- Holds an elbow drive behind the upper arm of a powered suit. Its weight hangs on the arm.
- Datum: the drive's axis; x back, y up.
- Drive: 63 mm pilot 8 mm long, eight M4 screws on a 71 mm circle, the first at 122.5° from x.
- Arm block: four M5 screws at x −126 and −96, y 61 and 79. They come through the arm's link, which lies on the plate's other face.
- Two 6 mm dowels join plate and link at x −133 and −89, y 70.
- The drive's crank must meet a 6 mm hardened pin at each end of its travel: at (23.4, 28.7) and (−17.3, −32.7).
- At peak torque a rod on the drive's crank pulls or pushes with 2.6 kN, parallel to the line from the datum to the elbow at (−111, −167) and 16 mm behind it.
- 6 a year.

The rod's line passes 135 mm from the neck beside the arm block, so 2.6 kN bends it with about 350 Nm. The neck is about 41 mm wide and 8 mm thick: 156 MPa in plain metal, and well above that beside the holes. Grade 2 titanium yields at 275, which is too close. Steel would do, but this weight hangs on the arm, so I take grade 5 titanium, at about 830.

Everything lies in one plane, so it is laser-cut from 8 mm plate, the length of the drive's pilot, then drilled, tapped and reamed. The ring is 82 mm across round a 63.3 mm bore. Its rim would leave only 1 mm outside the stop pins, so a 12 mm disc round each one brings that to 3 mm. Ears of 15 mm do the same for the dowels. Those holes are reamed through plate and link together, so that both dowels share the load.

The part in OpenSCAD (millimetres):

```openscad
// Elbow drive plate. From the arm's barrel to the ring of the drive behind the arm. Origin on the drive's axis, x back, y up

$fn = 96;

SHOULDER_Y = 30;
ELBOW_LIMITS = [0, 125];
PLATE = 8;  // link plate
GAP = 1;  // the bush flange between two links
CLEAR = 5.5;  // for M5
STOP_PIN = 6;
BARREL = 34;
PRESS = 0.02;  // on the diameter of a dowel
STOP_HOLE = STOP_PIN - PRESS;
HANGER_Z = 1320;
ELBOW_DRIVE = [141, 1232];  // [y, z]
ELBOW_CRANK = 34;
ELBOW_CRANK_ANGLE = 29;  // angles count up from straight back
ARM_DOWEL_SPAN = 44;  // two dowels pass the elbow rod's force from the drive's plate to the link
ARM_DOWEL_EAR = 15;

// The drive, with a motor 50 x 10
SMALL_PILOT = 63;
SMALL_PCD = 71;
SMALL_BOLT = 4;
SMALL_RING_R = 41;
SMALL_HUB_R = 22;

function polar(r, angle, centre = [0, 0]) = centre + r * [cos(angle), sin(angle)];

function ring_of(pcd, count, start = 0, centre = [0, 0]) =
    [for (k = [0 : count - 1]) polar(pcd / 2, start + 360 * k / count, centre)];

function unit(v) = v / norm(v);

// Points of the arc that rounds the corner p between its neighbours a and b
function rounded(a, p, b, radius) =
    let (
        u = unit(a - p),
        v = unit(b - p),
        half = acos(u * v) / 2,
        centre = p + unit(u + v) * radius / sin(half),
        from = p + u * radius / tan(half) - centre,
        start = atan2(from[1], from[0]),
        sweep = sign(cross(v, u)) * (180 - 2 * half),
        steps = ceil($fn * abs(sweep) / 360)
    )
    [for (k = [0 : steps]) polar(radius, start + sweep * k / steps, centre)];

// A shape through corners [u, v] or [u, v, corner radius].
module outline(points) {
    n = len(points);
    corners = [for (p = points) [p[0], p[1]]];
    polygon([
        for (i = [0 : n - 1])
            each len(points[i]) == 3
                ? rounded(corners[(i + n - 1) % n], corners[i], corners[(i + 1) % n], points[i][2])
                : [corners[i]]
    ]);
}

module discs(d, centres = [[0, 0]]) {
    for (c = centres)
        translate(c) circle(d = d);
}

// Two pins in a drive's ring, which its lever meets at the angles ends. half: from the axis to the lever's flank, which faces spread degrees aside.
function flank_stops(radius, ends, half, spread = 90) =
    let (beside = sign(ends[1] - ends[0]) * abs(spread - acos((half + STOP_PIN / 2) / radius)))
    [polar(radius, ends[0] - beside), polar(radius, ends[1] + beside)];

// Pilot bore and tapped holes for a drive whose sockets point at the angle port.
module drive_seat(port) {
    discs(SMALL_PILOT + 0.3);
    discs(SMALL_BOLT, ring_of(SMALL_PCD, 8, port + 22.5));
}

ELBOW_PORT = 100;
ELBOW_STOPS = flank_stops(37, [for (a = ELBOW_LIMITS) ELBOW_CRANK_ANGLE - a], SMALL_HUB_R, acos((SMALL_HUB_R - 10) / ELBOW_CRANK));
BLOCK = [SHOULDER_Y, HANGER_Z - GAP - BARREL / 2] - ELBOW_DRIVE;  // centre of the barrel's block

holes = [for (y = [-15, 15], z = [-9, 9]) BLOCK + [y, z]];
dowels = ring_of(ARM_DOWEL_SPAN, 2, 0, BLOCK);
front = holes[0][0];
low = holes[0][1];
rear = holes[3][0];
top = holes[3][1];

linear_extrude(PLATE)
    difference() {
        union() {
            outline([
                [front - 8, low - 8, 4],
                [front - 8, top + 8, 4],
                [rear + 10, top + 8, 10],
                polar(26, 55),
                polar(22, 235),
                [rear - 12, low - 8, 10]
            ]);
            discs(2 * SMALL_RING_R);
            discs(12, ELBOW_STOPS);
            discs(ARM_DOWEL_EAR, dowels);
        }
        drive_seat(ELBOW_PORT);
        discs(STOP_HOLE, concat(ELBOW_STOPS, dowels));
        discs(CLEAR, holes);
    }
```
